- The pad sits on top of an upright clamping screw and presses against the underside of a wooden table, which must not be scored as the screw turns.
- Heights are from the screw's shoulder, a flat ring 6.6 mm in outside diameter.
- Pin through the pad: 4.5 mm diameter and solid up to 1.7 mm. Above that its end is flared to 6 mm and stops at 2.45 mm.
- The screw must turn freely under the pad, and the pin must not touch the table.
- Thrust: 800 N.
- Dry indoor use, handled with bare fingers.
- 100,000 a year.

A dish pressed from 1.5 mm DC01 strip does this in one piece: blanked, dished, trimmed and pierced, then tumbled and nickel plated. The thickness leaves 0.2 mm of play on the solid part of the pin, so the pad stands still on the wood while the screw turns. The 4.8 mm hole clears the pin but holds the 6 mm flare.

The dish is 3 mm deep, which keeps the flare 0.55 mm below the rim. Its floor is flat for 7 mm, wide enough for both shoulder and flare.

At 17 mm across, the rim is a flat ring of about 86 mm². It presses at some 9 MPa under 800 N. That does not scratch, but it may dent soft boards and has to be tried.

The part in CadQuery (millimetres):

```python
"""Pad."""

from math import sqrt
import cadquery as cq

PAD_D, PAD_H, PAD_FLOOR_D = 17, 3, 7
PAD_T = 1.5
PAD_HOLE = 4.8


def dish(inset=0, top=PAD_H):
    """The pad's outside, or the face so far inside it, as a solid bowl up to the rim."""
    floor, flare = PAD_FLOOR_D / 2, (PAD_D - PAD_FLOOR_D) / 2
    radius = (flare**2 + PAD_H**2) / (2 * PAD_H)
    rim = (floor + sqrt((radius - inset) ** 2 - (radius - top) ** 2), top)
    return (
        cq.Workplane("XZ")
        .moveTo(0, top)
        .lineTo(0, inset)
        .lineTo(floor, inset)
        .tangentArcPoint(rim, relative=False)
        .close()
        .revolve(360, (0, 0), (0, 1))
    )


pad = dish().cut(dish(PAD_T)).faces(">Z").workplane().hole(PAD_HOLE)

result = pad
```
